- Divides a hutch's upper storey into two rooms, with a passage at least 150 mm wide for a small rabbit.
- Heights are from the floor, depths from the hutch's front face.
- It is held by two upright grooves, 6.5 mm wide and 8 deep, with floors at depths 28 and 536. They are open at the top, at height 395, and end below in a half-round at 52.
- The floor is a tray that is drawn out forwards, and its 27 mm rim must pass underneath.
- A ramp opening with a raised edge lies beside the partition from depth 320 backwards. The passage must come out in front of it.
- An animal may lean on it with 50 N.
- It must lift out without tools once the roof is off.
- 5,000 a year; damp air.

A loose sheet in two grooves lifts out by hand, so the partition is a single piece of 6 mm plywood, sawn and routed. It has 0.5 mm of play in the grooves. At 506 mm long, it has 1 mm spare at each end and sits 7 mm deep.

It rests on the grooves' lower ends, with its foot 54 mm above the floor, which clears the tray's rim by 27 mm. It is 334 mm high and stays below the grooves' open tops.

The arch is 170 mm wide and 195 high, so its crown is 249 mm above the floor. It runs from depth 123 to 293, ahead of the ramp opening.

Over the crown 139 mm of sheet remains. If that band alone takes the 50 N, it sees 50 × 492 / 4 / (139 × 6² / 6) = 7 MPa.

The model, in FreeCAD:

```python
"""Partition. z = 0 is its foot, 54 mm above the floor; y is the depth from the hutch's front face."""

import FreeCAD as App
import Part
from FreeCAD import Vector

DEPTH = 560
THICK = 18
RELIEF = 1
SLIP = 0.5  # play of a board or sheet in its groove
GROOVE = 8
BOARD = 9
PLY = 6
ARCH_Y, ARCH_WIDTH, ARCH_JAMB, ARCH_RISE = 208, 170, 145, 50
BATTEN_Y = (THICK, DEPTH - (THICK + BOARD + SLIP) / 2)
PARTITION_LENGTH, PARTITION_HEIGHT = BATTEN_Y[1] - BATTEN_Y[0] - 2 * (THICK - GROOVE + RELIEF), 334

near, far = ARCH_Y - ARCH_WIDTH / 2, ARCH_Y + ARCH_WIDTH / 2
jambs = Part.makePolygon([
    Vector(-PLY, near, ARCH_JAMB),
    Vector(-PLY, near, 0),
    Vector(-PLY, far, 0),
    Vector(-PLY, far, ARCH_JAMB),
])
crown = Part.Arc(
    Vector(-PLY, far, ARCH_JAMB),
    Vector(-PLY, ARCH_Y, ARCH_JAMB + ARCH_RISE),
    Vector(-PLY, near, ARCH_JAMB),
).toShape()
arch = Part.Face(Part.Wire(jambs.Edges + [crown])).extrude(Vector(2 * PLY, 0, 0))

piece = Part.makeBox(
    PLY,
    PARTITION_LENGTH,
    PARTITION_HEIGHT,
    Vector(-PLY / 2, (sum(BATTEN_Y) - PARTITION_LENGTH) / 2, 0),
).cut(arch)

result = piece
Part.show(result)
```
